The drive electronics in one housing should be wired on the bench and go in as a unit. Datum: midway between the frame's two sills, level with their front fixing points; x outward, y rearward. The sills are 40 mm wide with centres at x = ±233 and M5 threads at y = 0 and 490. Room runs from y = -40 to 520. The unit enters sideways over the outer sill, with about 25 mm of lift.

On it go four servo drives at x = -30, y = 110, 175, 240 and 305, held by M4 screws 182 mm apart; a controller at (-30, 425), screws 192 apart; and a fuse block at (-175, 225), screws 62 apart. A circuit board at (-100, 27) stands on four spacers, 150 x 60 mm. M5 earth studs go at (-170, 350) and (-130, 495). The load is about 6 kg. 40 a year.

Everything bolted on here should share one earth, so the tray is galvanised sheet, which needs no paint between the units and the metal. It is 2 mm thick, laser-cut with all its holes, then folded.

The sheet is 488 mm wide and lies on both sills, with four 6 mm holes for their screws. Front and rear edges fold down to stiffen the span between the sills. The folds are 410 mm wide, so they drop between the sills, and hang 16 mm below the sheet, so they clear the outer sill when the tray slides in lifted by 25 mm.

Twelve M4 threads tapped in the sheet hold the units, so no nut has to be reached from below. The board's spacers press into 4.2 mm holes and the earth studs into 5 mm ones.

The model, in CadQuery:

```python
"""Left tray. x is the brief's, but y = 665 here is the brief's y = 0. z = 0 is the sheet's underside, which lies on the sills."""

import math

import cadquery as cq

INNER, OUTER = 475, 985
SKIN = 2
MID = (INNER + OUTER) / 2
FRAME_IN, FRAME_OUT = INNER + SKIN, OUTER - SKIN
SILL = 40
SILL_X = (FRAME_IN + SILL / 2, FRAME_OUT - SILL / 2)
TRAY_Y, TRAY_T = (640, 1180), 2
TRAY_SCREWS_Y = (665, 1155)
DRIVE_X, DRIVES_Y = 700, {"lift": 775, "pitch": 840, "travel": 905, "hoist": 970}
CASES = {"Servo drive": (170, 55, 150), "Controller": (180, 120, 50), "Fuse block": (50, 60, 60)}  # length, width, height
UNITS_AT = {"Controller": (700, 1090), "Fuse block": (555, 890)}
IO_AT = (630, 692)
IO_PITCH = (150, 60)
EARTH_STUDS = [(560, 1015), (600, 1160)]


def square(w, h, x=0, y=0):
    return [(x + i * w / 2, y + j * h / 2) for i, j in ((-1, -1), (1, -1), (1, 1), (-1, 1))]


def ear_screws(unit, place=(0, 0)):
    return [(place[0] + s * (CASES[unit][0] / 2 + 6), place[1]) for s in (1, -1)]


def unit_screws():
    drives = [("Servo drive", (DRIVE_X, y)) for y in DRIVES_Y.values()]
    return [p for unit in drives + list(UNITS_AT.items()) for p in ear_screws(*unit)]


half, lip = 244, 205
y0, y1 = TRAY_Y[0] + 4, TRAY_Y[1] - 4

tray = (
    cq.Workplane("XY", origin=(0, y0, 0))
    .box(2 * half, y1 - y0, TRAY_T, centered=(True, False, False))
    .edges("|Z")
    .fillet(4)
)

# Flange, bent down from the sheet's edge
length, r_in, r_out = 14, TRAY_T, 2 * TRAY_T
c = math.sqrt(0.5)
flange = (
    cq.Workplane("YZ")
    .moveTo(y0, 0)
    .threePointArc((y0 - r_in * c, -r_in + r_in * c), (y0 - r_in, -r_in))
    .lineTo(y0 - r_in, -r_in - length)
    .lineTo(y0 - r_out, -r_in - length)
    .lineTo(y0 - r_out, -r_in)
    .threePointArc((y0 - r_out * c, -r_in + r_out * c), (y0, TRAY_T))
    .close()
    .extrude(lip, both=True)
)
tray = tray.union(flange).union(flange.mirror("XZ", (0, (y0 + y1) / 2, 0)))

for d, points in (
    (6, [(x, y) for x in SILL_X for y in TRAY_SCREWS_Y]),
    (4.2, square(*IO_PITCH, *IO_AT)),
    (5, EARTH_STUDS),
    (4, unit_screws()),
):
    tray = (
        tray.faces(">Z")
        .workplane(origin=(0, 0, 0))
        .pushPoints([(x - MID, y) for x, y in points])
        .hole(d, TRAY_T)
    )

result = tray
```
